- One of two pivots that hinge a prosthetic palm to its forearm cuff. It must also keep the cuff's lug from slipping off sideways.
- Datum: the lug's inner face, next to the skin; distances run outward.
- Lug, nylon: 0 to 3.3 mm, bored 6.2 mm, with a recess 8 mm across and 1.2 mm deep on the skin side. It turns on the post.
- Palm, nylon: begins at 3.6 mm, with a blind seat 5.96 mm across and a floor at 11.2 mm. It must hold the post firmly.
- An M2.5 × 6 screw comes through that floor from outside, with its head seated at 12.3 mm.
- Loads: 320 N across the post at the lug; 35 N pulling the lug inward.
- Sweat, washing, and skin close by.
- 200 a year, fitted from the skin side.

The 35 N asks for a head, and fitting from the skin side allows one. It is 7.5 mm across and 0.8 mm thick, and sits in the recess 0.2 mm below the lug's face, with 0.2 mm of play behind it. Its edges on the skin side are chamfered 0.2 mm.

The shank is 6 mm, and the post 11 mm long, which takes it to the seat's floor. The outer 7.6 mm lie in the palm, and 6.5 mm of them are knurled to grip there. The knurl may measure no more than 6.1 mm across its crests, for it goes in through the lug's 6.2 mm bore and must not score it; that still leaves it 0.14 mm larger than the seat. A 0.3 mm chamfer leads them in.

An M2.5 thread from the outer end takes the screw, which reaches 4.9 mm into the post and draws it home. From the head a 4 mm hole goes 4.5 mm deep, so only the gripping part has to be tapped and the tap has a way out. The wall there is still 1 mm.

It is turned from 316 stainless, for sweat and skin, then tumbled and passivated.

The model, in CadQuery:

```python
"""Wrist post. Knurled into the palm; the cuff's lug runs on its hollow inner end, behind its head.

z runs outward from the head's face, which lies 0.2 mm outward of the lug's inner face. POST_X counts from the middle of the hand.
"""

import math
import cadquery as cq

LEAD_IN = 0.3
POST_D = 6
POST_X = (22.6, 33.6)
POST_CHAMFER = 0.2
POST_HEAD_D = 7.5
POST_HEAD_T = 0.8
POST_HOLLOW_D, POST_HOLLOW_LEN, DRILL_POINT = 4, 4.5, 118
POST_LEN = POST_X[1] - POST_X[0]
SCREW_D = 2.5

r = POST_HOLLOW_D / 2
head = cq.Workplane("XY").circle(POST_HEAD_D / 2).extrude(POST_HEAD_T)
hollow = (
    cq.Workplane("XZ")
    .polyline([
        (0, 0),
        (r, 0),
        (r, POST_HOLLOW_LEN),
        (0, POST_HOLLOW_LEN + r / math.tan(math.radians(DRILL_POINT / 2))),
    ])
    .close()
    .revolve(360, (0, 0, 0), (0, 1, 0))
)
post = (
    cq.Workplane("XY")
    .circle(POST_D / 2)
    .extrude(POST_LEN)
    .faces(">Z")
    .edges()
    .chamfer(LEAD_IN)
    .union(head)
    .faces(">Z")
    .workplane()
    .hole(SCREW_D)
    .cut(hollow)
    .faces("<Z")
    .edges()
    .chamfer(POST_CHAMFER)
)

result = post
```
